Robot frames bolt to this disc, which brings a servo's torque out of its case; the yearly need is 30,000. Heights start at the output gear's shoulder. From there a stub with six splines (5.4 mm at the roots, 6.8 over the tips, one spline 2.1 mm wide, in line with a frame screw, and five 1.5) rises 4.1 mm, and takes a 2.6 mm tapping screw with a head 4.9 × 2.1 mm. A fixed bush of 9.16 mm bore surrounds it from 0.1 to 2.6, and the case's top lies at 2.4, inside a round recess 22.6 mm wide. Frames seat at 7.4 with an 8 mm centre hole and four M2 screws on a 16 mm circle, which reach 3.7 mm in. Torque peaks at 1.5 N m, and frames are changed often.

Frequent rebuilding rules out threads in plastic, so the disc carries four steel M2 nuts. They go in from below, 1.6 mm under the seating face, and each is held by three crush ribs in a pocket that otherwise clears it. At 1.5 N m each screw sees 47 N.

PBT-GF30 is stiff and takes up little water, which suits the hub that turns in the bush. That hub is 9 mm across and 2.7 mm long. Over the spline tips its wall is still 1.07 mm, with about 16 MPa of shear at stall. The socket has 0.06 mm of play and a 45° mouth, so it finds the stub easily.

The disc is 22 mm across and 4.7 mm thick. The centre screw's head lies in a seat 2.2 mm deep, below the frame. Four blind holes between the nuts core out the thick parts, and everything releases from a two-part mould.

The part in CadQuery (millimetres):

```python
"""Horn. The output gear's shoulder, from which the brief counts heights, lies at z = 13.6 (HUB_Z)."""

import math

import cadquery as cq

LEAD_IN = 0.3
GRID = 8
M2_HOLE = 2.2
NUT_AF = 4
NUT_SEAT = 3.8
HORN_Z = 21
HORN_D, HORN_FLOOR, HORN_NUT_Z, HORN_SCREW_Z, HORN_HUB_D = 22, 16.3, 19.4, 18.8, 9
HORN_HOLES = [(GRID, 0), (0, GRID), (-GRID, 0), (0, -GRID)]  # 4 x M2 on a 16 circle
HUB_Z = 13.6
SHAFT_TOP = 17.7
SPLINE_ROOT_D, SPLINE_TIP_D, SPLINE_WIDTHS = 5.4, 6.8, [2.1] + [1.5] * 5


def level(z):
    return cq.Workplane("XY", origin=(0, 0, z))


def ribbed_nut_pocket(af, z0, z1):
    """A hexagon in glass-filled plastic, clear of its nut, which three crush ribs hold without straining the wall. A flat without a rib faces +x."""
    rib_d, grip = 0.9, (NUT_AF - NUT_SEAT) / 2
    depth = z1 - z0
    corner_r = (af + 0.3) / 2 / math.cos(math.radians(30))
    corners = [
        (corner_r * math.cos(math.radians(a)), corner_r * math.sin(math.radians(a)))
        for a in range(30, 390, 60)
    ]
    hexagon = level(z0).polyline(corners).close().extrude(depth, taper=2)
    rib = cq.Solid.makeCone(rib_d / 2 - depth * math.tan(math.radians(3.5)), rib_d / 2, depth)
    rib_r = (af + rib_d) / 2 - grip
    for a in (60, 180, 300):
        at = (rib_r * math.cos(math.radians(a)), rib_r * math.sin(math.radians(a)), z0)
        hexagon = hexagon.cut(cq.Workplane(obj=rib.translate(cq.Vector(*at))))
    return hexagon


def horn_shaft(z0, z1, play=0):
    """Six splines; the wide one lets the horn go on one way only."""
    shaft = level(z0).circle((SPLINE_ROOT_D + play) / 2).extrude(z1 - z0)
    for k, w in enumerate(SPLINE_WIDTHS):
        spline = level(z0).center(SPLINE_TIP_D / 2, 0).rect(SPLINE_TIP_D, w + play).extrude(z1 - z0)
        shaft = shaft.union(spline.rotate((0, 0, 0), (0, 0, 1), 90 + 60 * k))
    return shaft.intersect(level(z0).circle((SPLINE_TIP_D + play) / 2).extrude(z1 - z0))


r, hub, foot = HORN_D / 2, HORN_HUB_D / 2, HUB_Z
lead_in_r = SPLINE_TIP_D / 2 + LEAD_IN
lead_in = cq.Solid.makeCone(lead_in_r, lead_in_r - 1.1, 1.1, cq.Vector(0, 0, foot))

horn = (
    cq.Workplane("XZ")
    .polyline([
        (0, foot), (hub - 0.3, foot), (hub, foot + 0.3), (hub, HORN_FLOOR),
        (r, HORN_FLOOR), (r - 0.05, HORN_Z - 0.3), (r - 0.35, HORN_Z), (0, HORN_Z),
    ])
    .close()
    .revolve(360, (0, 0, 0), (0, 1, 0))
    .cut(horn_shaft(foot, SHAFT_TOP, 0.06))
    .cut(cq.Workplane(obj=lead_in))
    .cut(level(SHAFT_TOP).circle(2.8 / 2).extrude(HORN_Z - SHAFT_TOP))
    .cut(level(HORN_SCREW_Z).circle(5.4 / 2).extrude(HORN_Z - HORN_SCREW_Z))
)

nut_pocket = ribbed_nut_pocket(NUT_AF, HORN_FLOOR, HORN_NUT_Z).translate((GRID, 0, 0))
for k in range(len(HORN_HOLES)):
    horn = horn.cut(nut_pocket.rotate((0, 0, 0), (0, 0, 1), 90 * k))

horn = (
    horn
    .cut(level(HORN_NUT_Z).pushPoints(HORN_HOLES).circle(M2_HOLE / 2).extrude(HORN_Z - HORN_NUT_Z))
    .cut(level(HORN_FLOOR).rarray(10.6, 10.6, 2, 2).circle(4 / 2).extrude(HORN_NUT_Z - 0.2 - HORN_FLOOR))
)

result = horn
```
